The stator of a small three-phase motor has 18 slots, and each needs an insulating lining between the earthed steel core and 19 conductors, each made of two 0.63 mm enamelled wires. Measured from the motor's axis, a slot runs from the tooth tips at 16.7 mm, where it is 3.96 mm wide, to a floor at 23.3 mm, where its straight sides would stand 6.29 mm apart but for corner radii of 1 mm; the core is 90 mm long, and the end turns begin 3 mm beyond each face. The wires enter through the slot's mouth, a wedge slides in with them between the lining's sides, and the varnished stator works at up to 311 V peak and in insulation class B, 130 °C; we need 90,000 linings a year.

A nick in the enamel must not put a wire on the core, yet every bit of lining takes room from the copper. I choose polyester film 0.25 mm thick, die-cut and folded into a channel. At 311 V it sees 311 / 0.25 = 1.2 kV/mm, far below what this film withstands. It takes 18 mm of girth x 0.25 = 4.5 mm² from a slot of about 33 mm².

The two folds have an outside radius of 1 mm, like the slot's corners. A sharp fold could not lie down in them. The sides run right up to the tooth tips, so no steel is bare beside the wires, and the channel stays open towards the mouth for the coils and the wedge.

The length is 95 mm. That leaves 2.5 mm standing out at each end, which covers the core's edge where the wires start to bend and stops 0.5 mm short of the end turns.

CAD program (FreeCAD, mm):

```python
"""Slot liner."""

import FreeCAD as App
import Part
from FreeCAD import Vector
from math import cos, radians, tan

CORE_L = 90
SLOTS = 18
TOOTH_W = 1.9
SLOT_TOP = 16.7
SLOT_FLOOR = 23.3
SLOT_R = 1
LINER_T = 0.25
LINER_CUFF = 2.5


def slot_half_width(x, inset=0):
    """Half a stator slot's width at x from the axis; the teeth have parallel sides."""
    half = radians(180 / SLOTS)
    return x * tan(half) - (TOOTH_W / 2 + inset) / cos(half)


def slot_section(top, inset=0):
    floor = SLOT_FLOOR - inset
    near, far = slot_half_width(top, inset), slot_half_width(floor, inset)
    profile = Part.makePolygon([
        Vector(top, -near, 0),
        Vector(floor, -far, 0),
        Vector(floor, far, 0),
        Vector(top, near, 0),
        Vector(top, -near, 0),
    ])
    slot = Part.Face(profile).extrude(Vector(0, 0, LINER_L))
    corners = [
        e for e in slot.Edges
        if e.BoundBox.ZLength > LINER_L / 2 and e.CenterOfMass.x > floor - 0.01
    ]
    return slot.makeFillet(SLOT_R - inset, corners)


LINER_L = CORE_L + 2 * LINER_CUFF

outer, inner = slot_section(SLOT_TOP), slot_section(SLOT_TOP, LINER_T)
liner = outer.cut(inner)

result = liner
Part.show(result)
```
